- Side wall of a tracked robot's watertight body. It carries one track, the lid's hinges and the water fittings. Datum: mid-length, and the ground.
- End walls fit its edge: upright at x = ±512 from z = 32 to 120, then sloping to ±452 at z = 181. Their outer bends have radii of 6 mm in front and 12.5 mm at the rear.
- Gearmotor inside at x = 470, z = 70: four M5 on a 70 mm circle, at 45 degrees to the ground. A 55.7 mm spigot passes through from outside. Track pull: up to 546 N.
- Idler bracket: M6 at x = -470, z = 54 and 86.
- Bogie shafts: M8 at x = ±91 and ±273, z = 57, about 100 N each.
- Hinges: M6 at x = ±333 and ±353, z = 145.85.
- Outside only, M4: x = 140 and 160, z = 74; x = -475 and -455, z = 114; x = 455 and 475, z = 146; x = -260, -20 and 260, z = 102.
- Wet outside; 200 a year.

Everything on this side hangs on one plate, so the holes' positions relative to each other matter most. Cutting outline and holes in one laser set-up gives that without a jig.

The plate is 5 mm 5052, which welds to the end walls. Five millimetres gives the M4 screws seven turns of thread, so hose clips and water fittings need no nuts inside. These nine holes are tapped.

The motor's opening is 56 mm, 0.15 mm clear all round the spigot, so the housing can centre on the gearbox and not on the wall. Screws that only pass through get clearance holes: 5.5 mm for the motor, 6.6 mm for idler bracket and hinges, 9 mm for the bogie shafts.

The corners at both bends repeat the end walls' outer radii, so the seams stay even. The rim of the outer face is broken by 0.3 mm for the hand.

CAD program (build123d, mm):

```python
"""Right tub side, lying flat: x is as in the brief, y is the height above the ground (the brief's z), and z runs inward from the outer face at z = 0."""

import math
from build123d import *

TUB_X = 512
FLOOR_Z = 32
SIDE_T = 5
END_T, END_BEND = {"front": 3, "rear": 5}, {"front": 3, "rear": 7.5}  # the rear wall takes the safety rope
LID_Z = 190
LID_T = 1.5
GASKET_GAP = 7.5
RIM_Z = LID_Z - LID_T - GASKET_GAP
KNEE_Z = 120
RIM_X = 452
WALL_HOSE_Z, TEE_X, WALL_CLIP_X = 90, 150, (-260, -20, 260)
COUPLING_X = 465
COUPLING_Z = 130
LUG_SCREWS = [(-10, -16), (10, -16)]
LID_Y = 285
SKIRT_ANGLE = 40
LATCH_X = 343
LATCH_PIVOT = (13, 1.5)  # down the skirt, and below its face
KEEPER_DROP = 24
KEEPER_PITCH = 32
HINGE_X = 343
HINGE_U = 52
HINGE_DEPTH = 14
HINGE_PITCH = 20
STRUT_X = -75
STRUT_Z = 118
STRUT_LUG_T = 10
STRUT_PITCH = 18
STRUT_PIN = (8, 10)
WHEEL_X = 470
WHEEL_Z = 70
BRACKET_PITCH = 32
BOGIE_X = (-273, -91, 91, 273)
BOGIE_Z = 57
DRIVE_BOLTS = 70
HOUSING_HOLE = 56
P_CLIP_HX = 12.0  # from the cable's axis to the screw
EDGE_BREAK = 0.3  # on the cut edges that a hand meets; the blank is brushed
COARSE = {3: 0.5, 4: 0.7, 5: 0.8, 6: 1, 8: 1.25, 10: 1.5, 12: 1.75}
X = Vector(1, 0, 0)
Z = Vector(0, 0, 1)


def polar(radius, degrees):
    return radius * math.cos(math.radians(degrees)), radius * math.sin(math.radians(degrees))


def ring(diameter, count, start=0):
    """Places on a bolt circle."""
    return [polar(diameter / 2, start + 360 * k / count) for k in range(count)]


def outline(points):
    """A flat face through corners (x, y), or (x, y, radius) where they are rounded."""
    spots, runs = [Vector(p[0], p[1]) for p in points], []
    for k, (p, spot) in enumerate(zip(points, spots)):
        a, b = (spots[k - 1] - spot).normalized(), (spots[(k + 1) % len(spots)] - spot).normalized()
        radius, half = p[2] if len(p) > 2 else 0, math.radians(a.get_angle(b)) / 2
        back = radius / math.tan(half)
        runs.append([spot + a * back, spot + (a + b).normalized() * (radius / math.sin(half) - radius), spot + b * back] if radius else [spot])
    edges = []
    for run, following in zip(runs, runs[1:] + runs[:1]):
        if len(run) == 3:
            edges.append(Edge.make_three_point_arc(*run))
        if (following[0] - run[-1]).length > 1e-6:
            edges.append(Edge.make_line(run[-1], following[0]))
    face = Face(Wire(edges))
    return face if face.normal_at().Z > 0 else -face


def hole(at, along, d, depth, reamed=False):
    return {"at": tuple(at), "along": tuple(along), "d": d, "depth": depth, "reamed": reamed}


def tapped(at, along, size, length, pitch=None, depth=None):
    """A thread of that length; the drill goes three pitches further, or to depth."""
    pitch = pitch or COARSE[size]
    return {**hole(at, along, round(size - pitch + 0.001, 1), depth or length + 3 * pitch), "tap": size, "pitch": pitch, "length": length}


def through(places, top, size, tap=False, reamed=False):
    """Holes down through a plate whose upper face is at top."""
    return [tapped((x, y, top), -Z, size, top, depth=top + 1) if tap else hole((x, y, top), -Z, size, top + 1, reamed) for x, y in places]


def drill(holes):
    """Takes the holes out of the part in hand."""
    drills = []
    for h in holes:
        wall = [(h["tap"] / 2, -0.01), (h["tap"] / 2, h["length"]), (h["d"] / 2, h["length"])] if "tap" in h else [(h["d"] / 2, -0.01)]
        section = Plane.XZ * outline([(0, -0.01), *wall, (h["d"] / 2, h["depth"]), (0, h["depth"])])
        drills.append(Plane(h["at"], z_dir=h["along"]) * Solid.revolve(section, 360, Axis.Z))
    add(drills, mode=Mode.SUBTRACT)


def skirt(side, u, depth=0):
    """The lid's skirt, u down from its bend and depth under its face: z points out of it, x along the robot."""
    run, fall = polar(1, SKIRT_ANGLE)
    normal = Vector(0, side * fall, run)
    return Plane(Vector(0, side * (LID_Y + u * run), -u * fall) - normal * depth, x_dir=X, z_dir=normal)


HINGE_AT = skirt(1, HINGE_U, HINGE_DEPTH).origin + Z * LID_Z
LATCH_AT = skirt(-1, *LATCH_PIVOT).origin + Z * LID_Z
KEEPER_Z = LATCH_AT.Z - KEEPER_DROP
KEEPER_SCREW_DROP = 15
STRUT_LUG_X = STRUT_X - STRUT_PIN[1] / 2 - STRUT_LUG_T  # the lugs' far face
DRIVE_SCREWS = [(WHEEL_X + x, WHEEL_Z + z) for x, z in ring(DRIVE_BOLTS, 4, 45)]
BRACKET_SCREWS = [(-WHEEL_X, WHEEL_Z + s * BRACKET_PITCH / 2) for s in (-1, 1)]
HINGE_SCREWS = [(e * HINGE_X + s * HINGE_PITCH / 2, HINGE_AT.Z) for e in (-1, 1) for s in (-1, 1)]
KEEPER_SCREWS = [(e * LATCH_X + s * KEEPER_PITCH / 2, KEEPER_Z - KEEPER_SCREW_DROP) for e in (-1, 1) for s in (-1, 1)]
STRUT_SCREWS = [(STRUT_LUG_X + STRUT_LUG_T / 2, STRUT_Z + s * STRUT_PITCH / 2) for s in (-1, 1)]
WATER_LUGS = [(TEE_X, WALL_HOSE_Z, -1), (-COUPLING_X, COUPLING_Z, -1), (COUPLING_X, COUPLING_Z, 1)]  # x, z, and whether the lug points up
WATER_SCREWS = [(x + u, z - v * up) for x, z, up in WATER_LUGS for u, v in LUG_SCREWS]
WALL_CLIP_SCREWS = [(x, WALL_HOSE_Z + P_CLIP_HX) for x in WALL_CLIP_X]
LEFT_SIDE_HOLES = through(KEEPER_SCREWS, SIDE_T, 4, tap=True) + through(STRUT_SCREWS, SIDE_T, 5.5)
RIGHT_SIDE_HOLES = through(WATER_SCREWS + WALL_CLIP_SCREWS, SIDE_T, 4, tap=True)


def end_outline(end):
    """The outside of an end wall, from the floor to the rim."""
    radius = END_BEND[end] + END_T[end]
    return [(TUB_X, FLOOR_Z), (TUB_X, KNEE_Z, radius), (RIM_X, RIM_Z, radius)]


broken = True
hinged = True
broken = broken

with BuildPart() as side:
    with BuildSketch():
        add(outline(end_outline("rear") + [(-p[0], *p[1:]) for p in end_outline("front")[::-1]]))
        for places, d in (([(WHEEL_X, WHEEL_Z)], HOUSING_HOLE), (DRIVE_SCREWS, 5.5), (BRACKET_SCREWS + HINGE_SCREWS * hinged, 6.6), ([(x, BOGIE_Z) for x in BOGIE_X], 9)):
            with Locations(*places):
                Circle(d / 2, mode=Mode.SUBTRACT)
    extrude(amount=SIDE_T)
    if broken:  # round its outer face; the inner edges lie in the seams and are drawn square
        chamfer(side.faces().sort_by(Axis.Z)[0 if hinged else -1].outer_wire().edges(), EDGE_BREAK)
    drill(RIGHT_SIDE_HOLES if hinged else LEFT_SIDE_HOLES)

result = side.part
```
